Under the rim of a wall-climbing robot's shell there is an open gap toward the wall. Please close it along one long side and round both corners.

Heights are from the wall, x and v from the robot's middle. The rim is at 140 mm, 850 wide and 1,360 long, with 150 mm corners. Your fixings: flat lugs at x = 415 with M6 screws at v = ±190, heights 90 and 120; tabs in the same plane at v = ±360, height 85; and end plates at v = ±670 with M6 threads at x = 85, heights 90 and 120.

Connectors fill the ends out to x = 56. A nut runner must pass below your edge on a line 46 mm off the wall. Expect spray, thinner, rain and the odd knock, but no working load. Four a year; the other side takes the same piece.

A strip that follows the rim does the whole job, so I roll one from flat sheet: 4 mm 5052-H32, which bends well and stands salt air, painted black. The blank is about 1.94 m long and 78 mm high, laser-cut with all its holes. No mould is needed for four a year.

Its inner face lies at x = 415 and v = ±670, flat on lugs, tabs and end plates. That puts it 6 mm inside the rim all round, with corners of 140 mm inside radius.

The top edge is at 138, just under the rim. The lower edge at 60 leaves 14 mm above the nut runner's axis. The ends stop at x = 60, clear of the connectors.

Ten holes of 8 mm take the M6 screws. The 2 mm of play absorbs what rolling and the shell's fixings are out by.

The part in build123d (millimetres):

```python
"""Skirt."""

from functools import cache
from build123d import *

THROUGH = 400
SHELL_WIDTH, SHELL_LENGTH, SHELL_CORNER = 850, 1360, 150
RIM = 140
LUG_SCREWS = (90, 120)
SKIRT_INSET, SKIRT_THICK, SKIRT_LOW, SKIRT_GAP = 6, 4, 60, 120
SKIRT_TOP = RIM - 2
SKIRT_X, SKIRT_V = SHELL_WIDTH / 2 - SKIRT_INSET - SKIRT_THICK, SHELL_LENGTH / 2 - SKIRT_INSET - SKIRT_THICK  # its inside
SKIRT_ROUND = SHELL_CORNER - SKIRT_INSET - SKIRT_THICK
SKIRT_END_SCREW, SKIRT_HOLE = 85, 8
SKIRT_TAB_V, SKIRT_TAB_H = 360, 85  # the screws in the tabs
BULKHEAD_V = 190
X, Y, Z = Vector(1, 0, 0), Vector(0, 1, 0), Vector(0, 0, 1)
DOWN = (Align.CENTER, Align.CENTER, Align.MAX)
BOTH = (-1, 1)


def facing(points, out):
    return [Plane(point, z_dir=out).location for point in points]


def drill(points, out, d, depth=THROUGH):
    """Holes into the face that looks toward out."""
    with Locations(*facing(points, out)):
        Cylinder(d / 2, depth, align=DOWN, mode=Mode.SUBTRACT)


def folded(points, thick, radius, plane):
    """Section of a bent sheet whose middle runs through the points; radius is the inner one."""
    with BuildSketch(plane) as section:
        with BuildLine():
            FilletPolyline(*points, radius=radius + thick / 2)
        trace(line_width=thick)
    return section.sketch


SKIRT_LINE = [(x, side * (SKIRT_V + SKIRT_THICK / 2)) for x, side in ((SKIRT_GAP / 2, -1), (SKIRT_X + SKIRT_THICK / 2, -1), (SKIRT_X + SKIRT_THICK / 2, 1), (SKIRT_GAP / 2, 1))]
SKIRT_SIDE_HOLES = [(SKIRT_X + SKIRT_THICK, side * BULKHEAD_V, h) for side in BOTH for h in LUG_SCREWS]
SKIRT_TAB_HOLES = [(SKIRT_X + SKIRT_THICK, side * SKIRT_TAB_V, SKIRT_TAB_H) for side in BOTH]


def skirt_end_holes(side):
    return [(SKIRT_END_SCREW, side * (SKIRT_V + SKIRT_THICK), h) for h in LUG_SCREWS]


@cache
def make_skirt():
    with BuildPart() as skirt:
        extrude(folded(SKIRT_LINE, SKIRT_THICK, SKIRT_ROUND, Plane.XY.offset(SKIRT_LOW)), SKIRT_TOP - SKIRT_LOW, dir=Z)
        drill(SKIRT_SIDE_HOLES + SKIRT_TAB_HOLES, X, SKIRT_HOLE, SKIRT_THICK)
        for side in BOTH:
            drill(skirt_end_holes(side), Y * side, SKIRT_HOLE, SKIRT_THICK)
    return skirt.part


result = make_skirt()
```
